Clear flip cover over a bottle's spout; 100,000 a year. Datum: bottle axis and lid deck.
- Hinge: 3 mm pin, 41 behind, 4 up, in a fork 21.4 wide. Between the knuckles sits a spring 14.1 long; its leg pushes up 2.3 above the pin. Opens to 175° against the fork's back edges below the deck, where it narrows to 16.2 inside, with 30 N at the tip.
- Latch: button 16.5 wide, top 7 up, face 41.4 in front. Its hook's underside is 3.5 up and reaches back to 36.3 in front; pressed, to 38.15. Load 8 N.
- Spout: 22.4 across, 19.3 high, 5 in front. Vent: 11 high, 14 behind.
- Seal hangs from the ceiling, 22.2 up, over the spout: bore 9.6 mm, widening to 12.4 between 3 and 4.5 down. Its vent plug has a 2.8 mm bore, 8.4 deep.
- Top cap: inner bead 42.2 across, 2.3 to 3.3 above the roof; inside height 5.3. It is pushed with up to 50 N.

Clear copolyester, injection-moulded with a main wall of 1.8 mm, shows the spout and stays stiff. The bell is 70 mm across at the rim and about 46 at the crown.

In front, a hood arches over the top of the button. Under it a 10 mm wide ledge stands 37.8 mm forward, so the hook holds 1.5 mm of it and clears by 0.35 when pressed. The rim stops 0.6 mm above the deck, so the cover can be pushed past its latch.

Two 3 mm knuckles turn on the pin in 3.2 mm holes. Their heels reach 16 mm from it, so 30 N at 82 mm becomes 154 N on the stops; a shorter heel would raise that.

A 10 mm post with four heads holds the seal. The steel that forms the heads leaves slots in the roof, which the top cap hides. Four barbs on a thin ring hold that cap. Two roof ribs end short of the ring, so that it can bend, and a small post props the cap under the thumb.

The model, in FreeCAD:

```python
"""Cover."""

import FreeCAD as App
import Part
from FreeCAD import Vector
from math import radians, sin, tan

WALL, DRAFT = 1.8, 1
PLAY = 0.3  # between moulded pieces that pass each other
LID_H = 22
FRONT_Y = -41
FRAME_W = 22
SPOUT_Y = -5
VENT_Y = 14
VENT_TOP = 33
FORK_W = 21.4
PIN_FREE = 3.2
HINGE = (41, 26)
PIVOT = (-37, 17)
HINGE_UP = HINGE[1] - LID_H
COVER_R, BELLY, WAIST, CROWN_R = 35, (34.7, 7.5), (23.7, 13.5), 23.2
ROOF_Z, HOOD_Z, SCOOP_Z, SCOOP_DEPTH = 24, 9.5, 20, 0.6
CAP_H = 7.5
RING_R, RING_T, RING_H = 21, 1.1, 5.2  # the top cap's snap
BEAD, BEAD_Z, BEAD_W = 0.55, 3.3, 8
RIB_T, RIB_H = 1.1, 3  # on the roof
RIB_END, RIB_RUN = RING_R - 2, 4  # the ribs run out short of the ring, so that it can give behind the barbs
CAP_T, PROP_Y, PROP_R = 2.2, 4, 1.8  # a post props the top cap where the thumb presses the cover home
RIM_GAP = 0.6  # lets the cover be pushed past its latch
LEDGE_W, LEDGE_Y = 10, -37.8
SPRING_ROOM = 14.8
KNUCKLE_R = 3.4
HEEL_Y = -5
HEEL_Z = 16
UNDER_ROOF = ROOF_Z - WALL
POST_R, POST_L, HEAD_R, HEAD_H, HEAD_W = 5, 4.5, 6.2, 1.5, 5
PLUG_TIP = 3.5
PLUG_SQUEEZE = 0.7
PLUG_PEG_R = 1.6
PLUG_L = LID_H + UNDER_ROOF - VENT_TOP + PLUG_SQUEEZE
BUTTON_W = 16.5
BUTTON_TOP = 12
BUTTON_CORNER = 2.5
HOOK_Z = 8.5
POCKET_X = BUTTON_W / 2 + PLAY
TORSION_R = 2
TORSION_WIRE = 0.55
LEG_SEAT = TORSION_R + TORSION_WIRE / 2

ORIGIN, UP = Vector(0, 0, 0), Vector(0, 0, 1)


def lean(height):
    """How far a drafted wall leans over this height."""
    return height * tan(radians(DRAFT))


def outline(*corners):
    """A face through the corners (u, v) or (u, v, radius), the last one sharp: u is x, v is z."""
    points = [Vector(c[0], 0, c[1]) for c in corners]
    edges = []
    last = points[-1]
    for i, (u, v, *radius) in enumerate(corners):
        corner = points[i]
        if radius:
            r = radius[0]
            before = (points[i - 1] - corner).normalize()
            after = (points[(i + 1) % len(points)] - corner).normalize()
            half = before.getAngle(after) / 2
            inward = (before + after).normalize()
            start = corner + before * (r / tan(half))
            middle = corner + inward * (r / sin(half) - r)
            end = corner + after * (r / tan(half))
            edges += [Part.makeLine(last, start), Part.Arc(start, middle, end).toShape()]
            last = end
        else:
            edges.append(Part.makeLine(last, corner))
            last = corner
    return Part.Face(Part.Wire(edges))


def both_sides(*corners):
    """The same, from the corners of its right half."""
    return outline(*corners, *[(-u, *rest) for u, *rest in reversed(corners)])


def turned(*corners):
    """The solid that the corners (r, z) or (r, z, radius) sweep round the z axis."""
    return outline(*corners).revolve(ORIGIN, UP, 360)


def across(width, *corners):
    """The solid with the corners (y, z) or (y, z, radius), so wide and centred in x."""
    face = outline(*corners).rotated(ORIGIN, UP, 90)
    return face.translated(Vector(-width / 2, 0, 0)).extrude(Vector(width, 0, 0))


def arch(y, grow, half_w, bottom, top, radius):
    """The wire at y of an arch with round upper corners, its sides and top moved out by grow."""
    face = both_sides((half_w + grow, bottom), (half_w + grow, top + grow, radius + grow))
    return face.translated(Vector(0, y, 0)).OuterWire


def cross(length, width, height):
    """Two bars along x and y that cross on the z axis."""
    bar = Part.makeBox(length, width, height, Vector(-length / 2, -width / 2, 0))
    return bar.fuse(bar.rotated(ORIGIN, UP, 90))


def heel(z):
    """The point (y, z) of the cover's heel so far above the hinge, from the hinge."""
    return HEEL_Y - lean(z), z


def bell(inset):
    """The corners of the cover's wall, so far inside its outer face."""
    drop = inset * tan(radians(30))
    return [(COVER_R - inset, RIM_GAP), (BELLY[0] - inset, BELLY[1] - drop, 7 - inset),
            (WAIST[0] - inset, WAIST[1] - drop, 8 + inset), (CROWN_R - inset, ROOF_Z - inset, 0.5)]


def quarters(*corners):
    """Four pieces, each as wide as a head of the seal's post, of the ring that the corners (r, z) sweep."""
    bars = cross(3 * HEAD_R, HEAD_W, 4 * POST_L).translated(Vector(0, 0, -2 * POST_L))
    return bars.common(turned(*corners))


def post_heads():
    top = HEAD_H - POST_L
    return quarters((POST_R - 0.5, top), (HEAD_R, top), (HEAD_R, top - 0.6), (POST_R + 0.3, -POST_L), (POST_R - 0.5, -POST_L))


def head_slots():
    top = HEAD_H - POST_L
    return quarters((POST_R - 0.1, top), (HEAD_R + 0.05, top), (HEAD_R + 0.15, WALL), (POST_R - 0.2, WALL))


bridge_z, ledge_z = HINGE_UP + LEG_SEAT, PIVOT[1] + HOOK_Z - LID_H

# Hood over the button
spread = 14 * tan(radians(2))  # the hood narrows by this towards the front
hood_size = (FRAME_W / 2, -2, HOOD_Z, 5)
hood = Part.makeLoft([arch(FRONT_Y + 14, spread, *hood_size), arch(FRONT_Y, 0, *hood_size)], True, True)
hood = hood.makeFillet(0.8, [e for e in hood.Edges if e.BoundBox.YMax < FRONT_Y + 0.1])
pocket_size = (POCKET_X, -3, PIVOT[1] + BUTTON_TOP + RIM_GAP - LID_H, BUTTON_CORNER + PLAY)
pocket = Part.makeLoft([arch(FRONT_Y + 14, 0, *pocket_size), arch(FRONT_Y - 1, lean(15), *pocket_size)], True, True)
below_rim = Part.makeBox(200, 200, 20, Vector(-100, -100, RIM_GAP - 20))
cover = hood.cut(pocket).cut(below_rim)

# Catch ledge with its lead-in
ledge = across(LEDGE_W, (LEDGE_Y + 4, RIM_GAP), (LEDGE_Y + 1, RIM_GAP), (LEDGE_Y, ledge_z - 1.2, 1),
               (LEDGE_Y, ledge_z), (LEDGE_Y + 4, ledge_z))
cover = cover.fuse(ledge)

# Two knuckles that rise to a long heel, and a bridge between them for the spring's leg
knuckles_w = FORK_W - 2 * PLAY
hinge_end = Vector(-knuckles_w / 2, HINGE[0], HINGE_UP)
spring_gap = (
    both_sides((SPRING_ROOM / 2 + lean(bridge_z), 0), (SPRING_ROOM / 2, bridge_z), (SPRING_ROOM / 2 + lean(20), bridge_z + 20))
    .translated(Vector(0, HINGE[0] + 25, 0))
    .extrude(Vector(0, -50, 0))
)
bridge = Part.makeBox(SPRING_ROOM + 1, 12, WALL, Vector(-(SPRING_ROOM + 1) / 2, HINGE[0] - 1.5 - 12, bridge_z))
knuckles = (
    across(knuckles_w, (-22, PLAY - LEG_SEAT), (0, PLAY - LEG_SEAT), (0, KNUCKLE_R), (*heel(KNUCKLE_R + 0.7), 0.8),
           (*heel(HEEL_Z + 1), 1), (-22, HEEL_Z + 1.5))
    .translated(Vector(0, HINGE[0], HINGE_UP))
    .fuse(Part.makeCylinder(KNUCKLE_R, knuckles_w, hinge_end, Vector(1, 0, 0)))
    .cut(Part.makeCylinder(PIN_FREE / 2, knuckles_w, hinge_end, Vector(1, 0, 0)))
    .cut(spring_gap)
    .fuse(bridge)
)
cover = cover.fuse(knuckles)

# the wall under them is drafted the other way
under_knuckles = (
    turned((0, RIM_GAP), (COVER_R + 0.05, RIM_GAP), (COVER_R + 0.15, bridge_z), (0, bridge_z))
    .common(Part.makeBox(knuckles_w, 10, ROOF_Z, Vector(-knuckles_w / 2, COVER_R - 5, -ROOF_Z / 2)))
)
cover = (
    cover.fuse(under_knuckles)
    .fuse(turned((0, RIM_GAP), *bell(0), (0, ROOF_Z)))
    .cut(turned((0, RIM_GAP), *bell(WALL), (0, UNDER_ROOF)))
)

# Finger scoop under the top cap
scoop = Part.makeTorus(2 * CROWN_R + 2.6, 2.5, Vector(0, CROWN_R + SCOOP_DEPTH, SCOOP_Z))
cover = cover.cut(scoop)

# Ribs that keep the roof from giving way under the seal, and the top cap's prop
ribs = (
    cross(3 * RING_R, RIB_T, RIB_H)
    .rotated(ORIGIN, UP, 45)
    .translated(Vector(0, SPOUT_Y, ROOF_Z))
    .common(turned((0, 0), (RIB_END, 0), (RIB_END - RIB_RUN, RIB_H), (0, RIB_H)).translated(Vector(0, 0, ROOF_Z)))
)
prop = Part.makeCone(PROP_R, PROP_R - lean(CAP_H - CAP_T), CAP_H - CAP_T, Vector(0, PROP_Y, ROOF_Z))
cover = cover.fuse(ribs).fuse(prop)

# Ring with four barbs for the top cap
barbs = (
    cross(3 * RING_R, BEAD_W, RING_H)
    .rotated(ORIGIN, UP, 45)
    .common(turned((RING_R - 0.5, BEAD_Z), (RING_R, BEAD_Z), (RING_R + BEAD, BEAD_Z + 0.3), (RING_R + BEAD, BEAD_Z + 0.6),
                   (RING_R, RING_H), (RING_R - 0.5, RING_H)))
)
ring = turned((RING_R - RING_T - 0.1, 0), (RING_R, 0), (RING_R, RING_H), (RING_R - RING_T, RING_H))
cover = cover.fuse(ring.fuse(barbs).translated(Vector(0, 0, ROOF_Z)))

# Post for the seal; the steel that forms its four heads leaves slots in the roof, which drain the top cap while the seal is off
post = turned((POST_R - 1.4, 0), (POST_R, 0), (POST_R - 0.05, -POST_L), (POST_R - 1.3, -POST_L))
cover = (
    cover.fuse(post.fuse(post_heads()).translated(Vector(0, SPOUT_Y, UNDER_ROOF)))
    .cut(head_slots().translated(Vector(0, SPOUT_Y, UNDER_ROOF)))
)

# Peg for the vent's plug
peg = turned((0, 0), (PLUG_PEG_R, 0), (PLUG_PEG_R - 0.1, PLUG_TIP - PLUG_L, 0.5), (0, PLUG_TIP - PLUG_L))
cover = cover.fuse(peg.translated(Vector(0, VENT_Y, UNDER_ROOF)))

result = cover.removeSplitter()
Part.show(result)
```
